A chip conveyor of 430 kg hangs by one M20 eye bolt (shank 30 mm long, collar 40 mm) on the back of its incline and by a sling round its trough, behind the outriggers that hold the tail's castors; this part carries the bolt between the two side walls. The walls' inner faces are 418 mm apart, and their upper edges slope at 61° to the floor. Strips 6 mm thick run along both edges on the inside, so the seat for the bolt lies 6 mm below the edges, midway between the walls. Moving scraper bars pass 55 mm below the edges. The crane pulls straight up, 61° away from the bolt's axis, with the ring's centre 37 mm above the seat; count the whole mass on this point. 200 are needed a year, for a wet and painted machine.

The pull of 4220 N splits into 2060 N square to the bar and 3680 N along the slope, so the bar needs strength both ways. I take S235 flat bar, 50 x 25 mm, sawn to 418 mm and welded to both walls, which it also ties together.

With the ends counted as free to turn, the weakest section is at the M20 hole. Square to the bar: 216 Nm on 3125 mm³ gives 69 MPa. Along the slope: 384 Nm on 9750 mm³ gives 39 MPa. Together that is 108 MPa, under half of the yield point of 225 MPa. Twisting by the ring's height adds about 12 MPa of shear.

The thread goes right through, so the 30 mm shank seats on its collar and stands out 5 mm below. That leaves 19 mm to the scraper bars.

CAD program (CadQuery, mm):

```python
"""Lifting bar. Ties the side walls together and takes the eye bolt; a sling round the trough, behind the outriggers, lifts the tail."""

import cadquery as cq

SHEET = 3
HALF = 212  # half of the width outside
INSIDE = HALF - SHEET
LIFT_BAR = (50, 25)
EYE_THREAD = 20

width, thickness = LIFT_BAR
result = (
    cq.Workplane("XY")
    .rect(2 * INSIDE, width)
    .circle(EYE_THREAD / 2)  # M20
    .extrude(-thickness)
)
```
